- Closes the hood of a ditching rotor at the end that trails. It holds loosened soil to the rotor, so that this leaves sideways under two wings.
- Datum: a plane sloping 50.5 degrees, and on it the line through the upper fixing holes.
- Wings: flat tabs behind the plane, with 10 mm holes 200 mm either side of the middle on the datum line, and 75 mm either side, 73 mm further down. The wings rise outward at 28 degrees.
- Rotor: tip circle of 217 mm radius, its axis 306 mm down and 286 mm behind the plane.
- Stiffeners: two ribs 35 mm high on the nose's outer face and a 6 mm spine behind it are welded to this sheet. Three M10 bolts hold the spine to the wings' webs.
- From 300 mm down, the hood enters a ditch 233 mm wide. It must reach at least 420 mm down.
- Soil and stones hit it at 8 m/s.
- 400 a year; mechanics take it off to reach the rotor.

I use one sheet of S355, 2.5 mm thick, laser-cut and rolled. Stones will dent it, and the stronger grade costs little more than mild steel.

The upper part stays flat, since the wing tabs are flat. From 143 mm below the datum line it is rolled to a 1,000 mm radius through 17.8 degrees. That bends the nose around the rotor, and the tips pass 48 mm behind it. A flat sheet would stand further off toward its end and let soil pack there.

The top edge is a V that follows the rising wings. The sheet is about 465 mm wide there and narrows downward. Where it enters the ditch it is 229 mm wide, and at its end, 449 mm down, 188 mm, so it doesn't scrape the walls.

Two 9 mm holes take M8 bolts at the upper tabs. The lower fixings are studs welded behind, so the face has no holes there. Two slots of 26 x 9 mm lie near the middle.

CAD program (CadQuery, mm):

```python
"""Hood centre. Built on its outer face, the brief's plane: x runs down the hood from the peaks, z points out of it, and the brief's datum line is at x = 27."""

import math
import cadquery as cq

SIDES = (-1, 1)
CLEAR = {5: 5.5, 6: 6.6, 8: 9, 10: 11, 12: 13, 16: 17}  # clearance holes by thread
HOOD_T = 2.5
HOOD = [(102, 34), (-6, 220, 10), (8, 234, 10), (170, 222, 150), (240, 178, 50), (247, 134, 5), (300, 118, 400), (490, 92)]  # down the hood, across
NOSE_AT, NOSE_R, NOSE_ANGLE, HOOD_SLOT, HOOD_BOLT = 170, 1000, 17.8, (128, 33, 26, 9), (27, 200)


def sin(a):
    return math.sin(math.radians(a))


def cos(a):
    return math.cos(math.radians(a))


def outline(points):
    """A closed wire through (x, y) corners; a third number rounds that corner."""
    path = cq.Workplane("XY")
    for i, p in enumerate(points):
        before, after = points[i - 1], points[(i + 1) % len(points)]
        corner = cq.Vector(*p[:2])
        a = corner
        if len(p) > 2:
            u = (cq.Vector(*before[:2]) - corner).normalized()
            v = (cq.Vector(*after[:2]) - corner).normalized()
            half = u.getAngle(v) / 2
            a, b = corner + u * (p[2] / math.tan(half)), corner + v * (p[2] / math.tan(half))
            middle = corner + (u + v).normalized() * (p[2] / math.sin(half) - p[2])
        path = path.lineTo(a.x, a.y) if i else path.moveTo(a.x, a.y)
        if len(p) > 2:
            path = path.threePointArc((middle.x, middle.y), (b.x, b.y))
    return path.close()


def nose(r, a):
    """The point at radius r, a degrees round the nose."""
    return (NOSE_AT + r * sin(a), r * cos(a) - NOSE_R)


hood = (
    cq.Workplane("XZ")
    .moveTo(-20, 0)
    .lineTo(NOSE_AT, 0)
    .threePointArc(nose(NOSE_R, NOSE_ANGLE / 2), nose(NOSE_R, NOSE_ANGLE))
    .lineTo(*nose(NOSE_R - HOOD_T, NOSE_ANGLE))
    .threePointArc(nose(NOSE_R - HOOD_T, NOSE_ANGLE / 2), (NOSE_AT, -HOOD_T))
    .lineTo(-20, -HOOD_T)
    .close()
    .extrude(240, both=True)
)
plan = outline([*HOOD, *[(p[0], -p[1], *p[2:]) for p in HOOD[::-1]]])
hood = hood.intersect(plan.extrude(80, both=True))

x, y, length, wide = HOOD_SLOT
slots = cq.Workplane("XY").pushPoints([(x, s * y) for s in SIDES]).slot2D(length, wide).extrude(-HOOD_T)
bolts = (
    cq.Workplane("XY")
    .pushPoints([(HOOD_BOLT[0], s * HOOD_BOLT[1]) for s in SIDES])
    .circle(CLEAR[8] / 2)
    .extrude(-HOOD_T)
)

result = hood.cut(slots).cut(bolts)
```
